- A thumb moves this piece to lock and free the folding arms of a backpack drone. 250 are needed yearly.
- Datum: the body's axis; angles from the first arm.
- It reaches through a tube of 67 mm outside and 64 bore. The slot there is 4.6 high, runs from 28.4° to 50.6°, and its ends must stop the movement.
- Inside, it drives a ring's lug: flat face at radius 31.4, 5 wide and 5.7 high, with an M2 thread 6.1 deep at its middle.
- Travel: lug from 32° to 47°.
- Thumb force up to 12 N.
- Arm slots 9.5 wide at 0° and 90° must stay open.
- The packed aircraft slides into a fabric pocket: nothing beyond radius 40.
- Rain and grit should not enter by the slot in any position.

Covering the slot at both ends of travel sets the length. The pad spans 40° of arc, so it overlaps the slot by at least 1.4° in either end position and never reaches an arm slot. It is 8 mm high over a 4.6 mm slot and runs 0.2 mm off the tube.

A curved pad, a round knob and a neck in one piece suit sintered PA12, which needs no mould and slides dry on the tube.

The neck is 4.2 mm thick and meets the slot's ends, so the piece is its own stop. An M2 screw runs through it into the lug, with its head sunk 2.1 mm in the knob. At the lug's face 12 N acts on a 5 mm lever: 60 N mm over 6.7 mm³, or 9 MPa, well within the nylon's strength. The 7 mm knob ends at radius 37.5, enough for a thumb without catching much on the pocket.

The part in OpenSCAD (millimetres):

```openscad
// Lock slide. A thumb pad that covers its slot; its origin is on the body's axis, level with the middle of the slot and lug.
// x runs out through the lug's middle, which stands 32° (locked) to 47° from the first arm.

$fn = 96;
eps = 0.01;

BODY_R = 33.5;
M2_CLEAR = 2.2;
LUG_TO = 31.4;
SLIDE_R = BODY_R + 0.2;
SLIDE_T = 1.6;
SLIDE_H = 8;
SLIDE_ARC = 40;
NECK_D = 4.2;
KNOB_D = 7;
KNOB_R = 37.5;
KNOB_SEAT = 35.4;

// A cylinder along x, between two distances from the body's axis.
module radial_cylinder(d, from, to) {
    translate([from, 0, 0])
        rotate([0, 90, 0])
            cylinder(d = d, h = to - from);
}

module pad() {
    rotate([0, 0, -SLIDE_ARC / 2])
        rotate_extrude(angle = SLIDE_ARC, $fn = 360)
            translate([SLIDE_R, -SLIDE_H / 2])
                square([SLIDE_T, SLIDE_H]);
}

difference() {
    union() {
        pad();
        radial_cylinder(KNOB_D, SLIDE_R + SLIDE_T / 2, KNOB_R);
        radial_cylinder(NECK_D, LUG_TO, KNOB_R);
    }
    radial_cylinder(M2_CLEAR, LUG_TO - eps, KNOB_R + eps);
    radial_cylinder(NECK_D, KNOB_SEAT, KNOB_R + eps);
}
```
